We need the post that joins the tray of a pool robot's caddy to its push handle. Two stand side by side, so 12,000 a year. Heights count from the post's lower end.

- It stands in a round socket of 35.3 mm bore, 82 mm deep. An M5 bolt crosses the socket at 40 mm, left to right.
- The handle's elbow rests on the top end at 686 mm. Its spigot, 45 mm long, will be made to suit your bore. A 5 mm spring pin enters from the rear at 662 mm and stops short of the front.
- A panel behind the post locates on it with a 4 mm peg, from the rear, at 194 mm.

Tipping the loaded caddy puts up to 60 N, fore and aft, on the grip, 1.0 m above the socket's mouth. Assume one post takes it all. It lives outdoors by chlorinated water, and the full caddy has to stay light.

A straight post with a hollow top is a tube, so it is sawn from stock and needs no mould. Aluminium 6063-T6 weighs about 290 g here; steel of the same size would weigh 850 g and rust at every scratch.

The outside is 35 mm, which leaves 0.15 mm a side in the socket for powder coat. With a 1.5 mm wall the section modulus is 1,268 mm³. 60 N at 1.0 m then gives 47 MPa at the socket's mouth. It is about the same at the peg hole, where the lever is shorter but the wall is cut. Both are far below the alloy's yield.

The length is 686 mm. A jig places the holes before coating: 5.5 mm through both walls for the bolt, 5 mm for the spring pin and 4.2 mm for the peg. The last two go through the rear wall only, as nothing comes out at the front.

CAD program (FreeCAD, mm):

```python
"""Upright. z = 0 is the floor, 45 mm below the post's lower end, and +Y is the rear; COLLAR_PIN_Z counts from the top end."""

import FreeCAD as App
import Part
from FreeCAD import Vector

UPRIGHT_D = 35
UPRIGHT_WALL = 1.5
UPRIGHT_Z0 = 45
UPRIGHT_Z1 = 731
BOLT_Z = 85
BOLT_HOLE = 5.5
COLLAR_PIN_Z = -24
COLLAR_PIN_D = 5
SADDLE_Z = 239
PEG_D = 4

X = Vector(1, 0, 0)
Y = Vector(0, 1, 0)


def ring(start, end, outer, inner):
    base = Vector(0, 0, start)
    return Part.makeCylinder(outer / 2, end - start, base).cut(Part.makeCylinder(inner / 2, end - start, base))


tube = ring(UPRIGHT_Z0, UPRIGHT_Z1, UPRIGHT_D, UPRIGHT_D - 2 * UPRIGHT_WALL)
tube = tube.cut([
    Part.makeCylinder(BOLT_HOLE / 2, 40, Vector(-20, 0, BOLT_Z), X),
    Part.makeCylinder(COLLAR_PIN_D / 2, 20, Vector(0, 0, UPRIGHT_Z1 + COLLAR_PIN_Z), Y),
    Part.makeCylinder((PEG_D + 0.2) / 2, 20, Vector(0, 0, SADDLE_Z), Y),
])

result = tube
Part.show(result)
```
